The lift-out tank of a spraying drone, 21.5 kg when full, is carried and located by one of these on each side, 20,000 a year in all. Taking the middle of a 40 mm high beam's inner face as datum (x along the beam, y toward the tank), the tank's shoulder comes down at z = 20 and rises 1.2° to both sides of x = 0. An upright rail on the tank, 41.2 mm wide and centred on x = 0, comes to 7.5 mm from the beam, and the tank's main wall to 15 mm. The beam has 4.5 mm holes at x = ±42, z = ±13; a 3 g landing puts 320 N on each guide, and the tank is dropped in by hand, wet and dirty.

Supporting and steering the tank can be one job for one moulding. PA6-GF30 carries the load without paint and stands up to wet chemicals.

The block is 104 mm wide and 13 mm deep, so it stays 2 mm clear of the tank's wall. Its top follows the shoulder's shallow V. The two lands beside the channel offer roughly 550 mm², and 320 N on them is about 0.6 MPa.

The channel is 42.6 mm wide at its back, 0.7 mm more than the rail on each side, which leaves room for the spread of a blow-moulded tank. Its mouth flares to catch a rail that is lowered off centre.

The back is cored to 2.5 mm walls with four upright ribs, so that the thick block does not sink. Four bosses take thread-forming 4.2 mm screws through the beam, which saves inserts.

The model, in FreeCAD:

```python
"""Tank guide. The full tank sits on it, and its flared channel takes the tank's rail"""

import math
import FreeCAD as App
import Part
from FreeCAD import Vector


def rect(x0, x1, y0, y1, r=0):
    """An outline is a list of corners (x, y, radius)."""
    return [(x0, y0, r), (x1, y0, r), (x1, y1, r), (x0, y1, r)]


X = Vector(1, 0, 0)
Y = Vector(0, 1, 0)
Z = Vector(0, 0, 1)
DRAFT = 1  # moulded walls
PILOT = {2.9: 2.3, 4.2: 3.3}  # for thread-forming screws
BEAM_H = 40
BOLT_PAIR = (-13, 13)
GUIDE_SCREWS = [(x, z) for x in (-42, 42) for z in BOLT_PAIR]
GUIDE_HALF, GUIDE_DEPTH, GUIDE_BACK, GUIDE_GAP, GUIDE_LEAD, GUIDE_WALL = 52, 13, 6.8, 42.6, 3.5, 2.5
TANK_DRAFT = 1.2


def corners(points):
    """Each corner (x, y, radius) of an outline with the directions in and out."""
    spots = [Vector(p[0], p[1], 0) for p in points]
    for k, p in enumerate(spots):
        yield p, (p - spots[k - 1]).normalize(), (spots[(k + 1) % len(spots)] - p).normalize(), points[k][2]


def inset(points, by):
    """The outline moved inward, with its corner radii following."""
    way = math.copysign(1, sum(a[0] * b[1] - a[1] * b[0] for a, b in zip(points, [*points[1:], points[0]])))
    moved = []
    for p, a, b, r in corners(points):
        q = p + Z.cross(a + b) * (way * by / (1 + a.dot(b)))
        moved.append((q.x, q.y, r and max(r - by * math.copysign(1, way * a.cross(b).z), 0.4)))
    return moved


def outline(points, height):
    """A closed wire through corners (x, y, radius) at a height."""
    up = Z * height
    turns, edges = [], []
    for p, a, b, r in corners(points):
        p = p + up
        half = math.acos(max(-1, min(1, a.dot(b)))) / 2
        run = r * math.tan(half)
        mid = p + (b - a).normalize() * (r / math.cos(half) - r) if r else None
        turns.append((p - a * run, mid, p + b * run))
    for (start, mid, end), following in zip(turns, [*turns[1:], turns[0]]):
        if mid is not None:
            edges.append(Part.Arc(start, mid, end).toShape())
        edges.append(Part.LineSegment(end, following[0]).toShape())
    return Part.Wire(edges)


def lofted(levels):
    """A ruled loft through outlines at heights: (height, corners)."""
    return Part.makeLoft([outline(points, z) for z, points in levels], True, True)


def lean(length, angle):
    return abs(length) * math.tan(math.radians(angle))


def drafted(points, y0, y1, angle=DRAFT):
    """An extrusion along y that has the outline (x, z) at y0 and narrows toward y1."""
    solid = lofted([(-y0, points), (-y1, inset(points, lean(y1 - y0, angle)))])
    return solid.rotated(Vector(0, 0, 0), X, 90)


def peg(at, along, d, length, angle):
    """A round feature, d across at its root, that narrows by its draft."""
    return Part.makeCone(d / 2, d / 2 - lean(length, angle), length, at, along)


def guide_body(wall):
    """Its top follows the underside of the tank's shoulder; y runs inward from the beam."""
    top, gap = BEAM_H / 2, GUIDE_GAP / 2
    side = [(-GUIDE_HALF, -top, 3), (GUIDE_HALF, -top, 3), *[(x, top + lean(x, TANK_DRAFT), 3 * (x != 0)) for x in (GUIDE_HALF, 0, -GUIDE_HALF)]]
    half = [(gap, GUIDE_BACK, 0), (gap + 0.3, GUIDE_DEPTH, 0), (70, GUIDE_DEPTH, 0), (70, 40, 0)]
    way = inset([*half, *[(-x, y, r) for x, y, r in reversed(half)]], -wall)
    mouth = top - 1.5 * GUIDE_LEAD - 0.3 * wall
    body = drafted(inset(side, wall), -0.1 * wall, GUIDE_DEPTH + 1, 0.6)
    return body.cut(lofted([(-top - 1, way), (mouth, way), (mouth + 2 * GUIDE_LEAD, inset(way, -GUIDE_LEAD))]))


part = guide_body(0).cut(guide_body(GUIDE_WALL))
inside = guide_body(1)
for x, z in GUIDE_SCREWS:
    boss = drafted(rect(x - 4.4, x + 4.4, *sorted((0.66 * z, 1.8 * z)), 4), 0, GUIDE_DEPTH, -DRAFT)
    part = part.fuse(boss.common(inside)).removeSplitter()
    part = part.cut(peg(Vector(x, 0, z), Y, PILOT[4.2] + 0.1, GUIDE_DEPTH, 0.6))
for x in (-31, -10, 10, 31):
    rib = drafted(rect(x - 0.8, x + 0.8, -BEAM_H, BEAM_H), 0, GUIDE_DEPTH, -DRAFT)
    part = part.fuse(rib.common(inside))

result = part.removeSplitter()
Part.show(result)
```
